Four indicator lamps on a circuit board must show as four separate signs in the front of a tape drive. The bezel's face is 1.8 mm thick and the board lies 3.8 mm behind its inner side; on one level line, measured from the middle, the openings are triangles at -48 and -32.6 that point away from each other, with corners 2.7 mm from their centres, a bar 2.6 x 4.5 at -40.3 and a 4.8 mm disc at 46.8. Opaque walls 1 mm wide and 6.2 high stand midway between the three left lamps and nearly reach the board, and two 4.2 mm screw bosses stand 6.3 above the line at -24 and 39. One lamp must not light its neighbour's sign. 20,000 sets a year are needed, and they should be quick to fit.

Four loose lenses would mean four small pieces to place, so all four are moulded as one strip of dark-tinted polycarbonate.

Each lens fills its opening flush with 0.15 mm clearance all round. Behind it is a pad 1.5 mm thick, larger than the opening, so the strip cannot be pushed out through the front.

Joining the lenses risks leading light from one to the next. The three left pads are therefore separate, with 0.35 mm to the walls between them. They hang on ties only 1.4 mm wide that go up and over the walls, so light would have to turn several corners. The far disc is joined by a straight bar 3 mm high that passes below the screw bosses; stray light along it is to be tested.

Three feet, 2 mm thick and 2.3 mm long, reach the board. With the board screwed down, the strip is held between board and bezel and needs no fastening of its own.

The part in CadQuery (millimetres):

```python
"""Light pipe. x runs from the bezel's middle, y back from its front face and z up; the lamps' line is at z = 6.7."""

import math

import cadquery as cq

FACE_T = 1.8
LAMP_X, LAMP_Z = (-48, -40.3, -32.6, 46.8), 6.7
FRONT_BOARD_Y = 5.6


def at_y(y):
    return cq.Workplane("XZ", origin=(0, y, 0))


def rect(u0, u1, v0, v1, length, r=0):
    block = (
        at_y(FACE_T)
        .center((u0 + u1) / 2, (v0 + v1) / 2)
        .rect(abs(u1 - u0), abs(v1 - v0))
        .extrude(length)
    )
    return block.edges("|Y").fillet(r) if r else block


def triangle(x, side):
    half_h = 2.4 * math.sqrt(3) / 2
    return (
        at_y(FACE_T)
        .polyline([
            (x + side * 2.4, LAMP_Z),
            (x - side * 2.4 / 2, LAMP_Z + half_h),
            (x - side * 2.4 / 2, LAMP_Z - half_h),
        ])
        .close()
        .extrude(FACE_T)
    )


left, bar, right, dot = LAMP_X

# a pad behind each lens, thin ties whose corners hold back light, a straight bar to the far disc, and feet on the board
pipe = rect(left, right, LAMP_Z + 4.2, LAMP_Z + 5.6, -1.5)
for x, x0, x1 in ((left, -6, 3), (bar, -3, 3), (right, -3, 6)):
    pipe = pipe.union(rect(x - 0.7, x + 0.7, LAMP_Z, LAMP_Z + 5.6, -1.5))
    pipe = pipe.union(rect(x + x0, x + x1, LAMP_Z - 3, LAMP_Z + 3, -1.5, 1))
pipe = pipe.union(rect(right, dot, LAMP_Z - 1.5, LAMP_Z + 1.5, -1.5))
pipe = pipe.union(rect(dot - 6, dot + 3.5, LAMP_Z - 3, LAMP_Z + 3, -1.5, 1))

feet = (
    at_y(FACE_T + 1.5)
    .pushPoints([(x, LAMP_Z) for x in (left - 4.5, right + 4.5, dot - 4.5)])
    .circle(2 / 2)
    .extrude(FACE_T + 1.5 - FRONT_BOARD_Y)
)
pipe = pipe.union(feet)

# lenses
pipe = (
    pipe.union(triangle(left, -1))
    .union(rect(bar - 1.15, bar + 1.15, LAMP_Z - 2.1, LAMP_Z + 2.1, FACE_T))
    .union(triangle(right, 1))
    .union(at_y(FACE_T).center(dot, LAMP_Z).circle(4.5 / 2).extrude(FACE_T))
)

result = pipe
```
